Requirements for the dark disc that fills the front of a small drone's camera housing:

- Job: make the front look like one large lens, without dimming the real one.
- Datum: centre of the disc's outer face; z runs into the housing; mm.
- It lies inside a bright ring of 13.94 bore, flush with the ring's face, and bears on a floor at z 1.0, to which it is glued.
- The camera's lens barrel, 4.2 across, comes forward on the axis to z 0.4, and its glass to z 0.
- The floor has a spare hole, 1.3 across and 1.0 deep, at x -6.2, y 0.
- The front must be glossy and free of marks.
- It is wiped with a cloth and touched by fingers; no other load.

One drone takes one disc, and 200,000 drones are built a year.

Smoked acrylic gives the depth and gloss of a lens, and is harder to scratch than most clear plastics. Injection moulding makes the disc in one step.

Smoked material in front of the camera would cost light, so the disc has a 4.4 mm hole on its axis. The barrel stands in it with 0.1 mm all round and looks out directly. The outside is 13.7 mm, 0.12 mm clear of the ring, and the 1 mm thickness brings the face flush.

A gate on the rim or the face would be seen through the clear material. It goes on the end of a peg on the back instead, 0.8 mm across and 0.6 mm long, near the edge and away from the camera's view. The peg hangs free in the floor's hole, so the disc still lies flat.

Fed from one side, the acrylic flows round the middle hole and joins again beyond it, which can leave a fine line on the front from the hole to the rim. A hot mould and quick filling keep it faint; the first discs must show whether it can still be seen. If it can, the disc must be moulded without the 4.4 mm hole, and the hole cut afterwards.

The model, in FreeCAD:

```python
"""Lens window."""

import math
import FreeCAD as App
import Part
from FreeCAD import Vector

DRAFT = 1
GLASS_D = 13.7
LENS_D = 4.2
GLASS_T = 1
PEG_D = 0.8
PEG_L = 0.6
GLASS_PEG_X = -6.2
LEAN = math.tan(math.radians(DRAFT))


def post(x, y, d, root, tip):
    """A drafted round post, d across at its tip."""
    way = 1 if tip > root else -1
    return Part.makeCone(d / 2 + abs(tip - root) * LEAN * 0.7, d / 2, abs(tip - root), Vector(x, y, root), Vector(0, 0, way))


window = Part.makeCylinder(GLASS_D / 2, GLASS_T)
window = window.cut(Part.makeCylinder(LENS_D / 2 + 0.1, GLASS_T))
window = window.fuse(post(GLASS_PEG_X, 0, PEG_D, GLASS_T, GLASS_T + PEG_L)).removeSplitter()

result = window
Part.show(result)
```
